To draw liquid back from open apparatus, a chiller needs at least 0.1 bar of suction, which this part makes at 3,200 rpm, anticlockwise seen from above, by lifting liquid through a 20 mm hole in a flat plate and throwing it out sideways into the tank. Counted from the plate's top face, a flat hood lies 10 mm above, a 2 mm pin, 10 mm long, crosses the 6 mm drive shaft 4 mm below and is pushed in from the side beneath the 1.5 mm plate, and a fixed stop, 11 mm across, lies 7.2 mm below and has to catch the rotor after a drop of 0.2 mm. Four spacers leave a circle of 60 mm free, the liquid is water, water-glycol or ethanol at -10 to 70 °C, and 2,000 pieces are needed a year.

Suction follows from the speed of the rim. At 34 mm it is π x 0.034 x 3,200 / 60 = 5.7 m/s, and half the density times its square is 0.16 bar. A 26 mm wheel would give 0.095 bar, under the target. In hot ethanol, at about 750 kg/m³, the 34 mm wheel still makes 0.12 bar.

Six vanes, 6 mm high and swept back against the rotation, hang under a 2 mm disc. The plate serves as the lower wall, 0.5 mm away, so there is no second disc and the mould opens straight. Above, 1.5 mm remain to the hood.

The hub goes down through the plate's hole to 7 mm below its top. There the pin can be reached from the side, and the hub ends 0.2 mm above the stop. It is 11 mm across at its end, which covers the pin's whole length, and 11.2 mm in the plate's hole, which leaves 216 mm² for the flow.

Glass-filled PPS keeps its shape in warm glycol and ethanol. Bore and pin hole are finished after moulding, to 6.03 and 2 mm, so that the wheel runs true.

CAD program (CadQuery, mm):

```python
"""Suction impeller. z = 0 is the vanes' lower edge, 0.5 mm above the plate's top face."""

from math import cos, radians, sin, tan
import cadquery as cq

DRAFT = 1
EYE_D = 20
SUCTION_D = 34
VANES = 6
VANE_H = 6
HUB_D = 11
HUB_H = 7.5
PIN_Z = -4.5
PIN_D = 2
SHAFT_D = 6


def polar(r, angle):
    return r * cos(radians(angle)), r * sin(radians(angle))


def vane_outline(z, width):
    """The curved slot of one vane at height z."""
    return (
        cq.Workplane("XY", origin=(0, 0, z))
        .moveTo(EYE_D / 2 - 1, 0)
        .radiusArc(polar(d / 2 - 1.2, -d), d / 2)
        .wire()
        .offset2D(width / 2)
        .val()
    )


d = SUCTION_D
bore_r = SHAFT_D / 2 + 0.015

# Disc and tapered hub, with the shaft bore
wheel = (
    cq.Workplane("XZ")
    .polyline(
        [
            (bore_r, -HUB_H),
            (HUB_D / 2, -HUB_H),
            (HUB_D / 2 + 0.2, VANE_H),
            (d / 2, VANE_H),
            (d / 2, VANE_H + 2),
            (bore_r, VANE_H + 2),
        ]
    )
    .close()
    .revolve(360, (0, 0), (0, 1))
)

# Vanes, drafted towards their free ends
vane = cq.Solid.makeLoft(
    [
        vane_outline(0, 2 - 2 * VANE_H * tan(radians(DRAFT))),
        vane_outline(VANE_H, 2),
    ],
    True,
)
for i in range(VANES):
    wheel = wheel.union(
        cq.Workplane(obj=vane).rotate((0, 0, 0), (0, 0, 1), i * 360 / VANES)
    )

# Cross hole for the pin
pin = (
    cq.Workplane("YZ", origin=(0, 0, PIN_Z))
    .circle(PIN_D / 2)
    .extrude(HUB_D, both=True)
)

result = wheel.cut(pin)
```
